Design the light shield of a stair sensor in a robot vacuum. A small circuit board lies face down 3.3 mm above a dark lens that passes infrared, with an infrared emitter and a phototransistor on its underside, 3.2 mm to either side of the middle. The phototransistor may see only light that has come back from the floor, not light that leaks across under the board or through the lens. The lens is 3.4 mm thick and has a slot through its middle, 1.55 mm wide and 5.5 mm long. Round the slot's ends its two halves are joined by a flange, the top 1.2 mm of the lens and about 8 mm wide. The board's two screw posts stand 12.5 mm from the middle, in line with the two eyes, and leave 20 mm between them. The board rests on their tops. Each robot has four sensors, so 240,000 a year.

Leakage is the whole problem, so the hood is black ABS that stops infrared, and black foam on top of it closes the rest of the gap between lens and board. Shut in under the board, it needs no fastening of its own. The board's screws pull the board onto its posts, 3.3 mm above the lens, so they wouldn't clamp a hood of just that height: mouldings that are 0.1 mm out would leave a slit over the middle wall, and light would cross there. The hood is therefore 3 mm high, with self-adhesive black foam, 0.5 mm thick, on its rim and middle wall. The board squeezes the foam to 0.3 mm. That is 0.2 mm of squeeze, twice the error, so the foam still closes the gap and holds the hood down.

Its outline of 19 × 8 mm clears the posts. Two chambers, 2 mm deep and 2.3 mm with the squeezed foam, take the emitter and the phototransistor, with a 1.4 mm wall between them. Each looks out through a 3 × 3.8 mm hole in the 1 mm floor, which trims stray light at the sides.

Light could still cross inside the lens. The middle wall therefore goes on downward as a fin of 5.1 × 1.4 mm and 4.2 mm long, through the slot and 0.8 mm out below the lens. That alone wouldn't part the flange: past each end of a 5.5 mm slot a bridge of about 1.2 × 1.2 mm would carry light round the fin. The lens's designer is therefore asked to run the slot, still 1.55 mm wide, right across the flange, which makes two lenses of one, and the top 1.1 mm of the fin is 8 mm long to fill the cut. Without the cut this hood doesn't fit: the fin's long top would stand on the flange and lift the hood by 1.1 mm, to 4.1 mm above the lens, and the board couldn't come down onto its posts at 3.3 mm. So the hood's mould has to wait until the cut is agreed. Nothing then holds the two lenses apart, so each has to be glued in against its own end of the opening in the robot's floor, which keeps the slot free for the fin. Round the fin only its clearances stay open, and little light gets into them: light that enters polycarbonate from above runs within 40° of upright, so it meets the slot's upright faces at 50° or more, and from 40° they throw it back. The fin also locates the hood. Everything draws up or down, so a plain two-part mould makes it.

The part in OpenSCAD (millimetres):

```openscad
// Cliff hood. Emitter and receiver each have a black chamber, and a fin goes down between them through the lens's slot. z is measured from the floor under the robot; the lens's top is at 22.7.

$fn = 96;

SIDES = [-1, 1];
DRAFT = 0.6;
FRONT_TOP = 21.5;
CLIFF_Z = 26;
CLIFF_EYES = 3.2;
LENS_Z = [FRONT_TOP - 2.2, FRONT_TOP + 1.2];
HOOD = [8, 19];
HOOD_FIN = [5.1, 1.4];
FOAM_ROOM = 0.3;  // under the board, which squeezes 0.5 mm black foam into it, on the rim and the middle wall

width = HOOD[0];
length = HOOD[1];
fin = HOOD_FIN[0];
wall = HOOD_FIN[1];
foot = LENS_Z[1];
top = CLIFF_Z - FOAM_ROOM;
corner = 1;
floor_top = foot + 1;
ledge = FRONT_TOP + 0.1;
tip = LENS_Z[0] - 0.8;
eps = 0.01;

// How far a drafted face leans in over a height.
function lean(height) = height * tan(DRAFT);

// A symmetric outline from the points of its right half, top to bottom.
module symmetric(points) {
    polygon(concat(points, [for (i = [len(points) - 1 : -1 : 0]) [-points[i][0], points[i][1]]]));
}

// The rounded block, which narrows toward the board.
module body() {
    hull()
        for (x = SIDES, y = SIDES)
            translate([x * (width / 2 - corner), y * (length / 2 - corner), foot])
                cylinder(h = top - foot, r1 = corner, r2 = corner - lean(top - foot));
}

module chambers() {
    for (s = SIDES) {
        chamber = length / 2 - 1.05 - wall / 2;
        translate([0, s * (wall / 2 + chamber / 2), floor_top + (top - floor_top + eps) / 2])
            cube([width - 2.1, chamber, top - floor_top + eps], center = true);

        translate([-3 / 2, s * (CLIFF_EYES - 0.2) - 3.8 / 2, foot - eps])
            cube([3, 3.8, floor_top - foot + 2 * eps]);
    }
}

// The fin and its shoulders, drafted on all sides toward the tip.
module divider() {
    intersection() {
        rotate([90, 0, 0])
            linear_extrude(2 * wall, center = true)
                symmetric([
                    [fin / 2, foot + eps],
                    [width / 2, foot],
                    [width / 2 - lean(foot - ledge), ledge],  // fills the cut across the lens's flange, just clear of the ledge under it
                    [fin / 2 - lean(foot - ledge), ledge],
                    [fin / 2 - lean(foot - tip), tip]
                ]);
        rotate([90, 0, 90])
            linear_extrude(2 * width, center = true)
                symmetric([
                    [wall / 2, foot + 2 * eps],
                    [wall / 2, foot],
                    [wall / 2 - lean(foot - tip), tip]
                ]);
    }
}

union() {
    difference() {
        body();
        chambers();
    }
    divider();
}
```
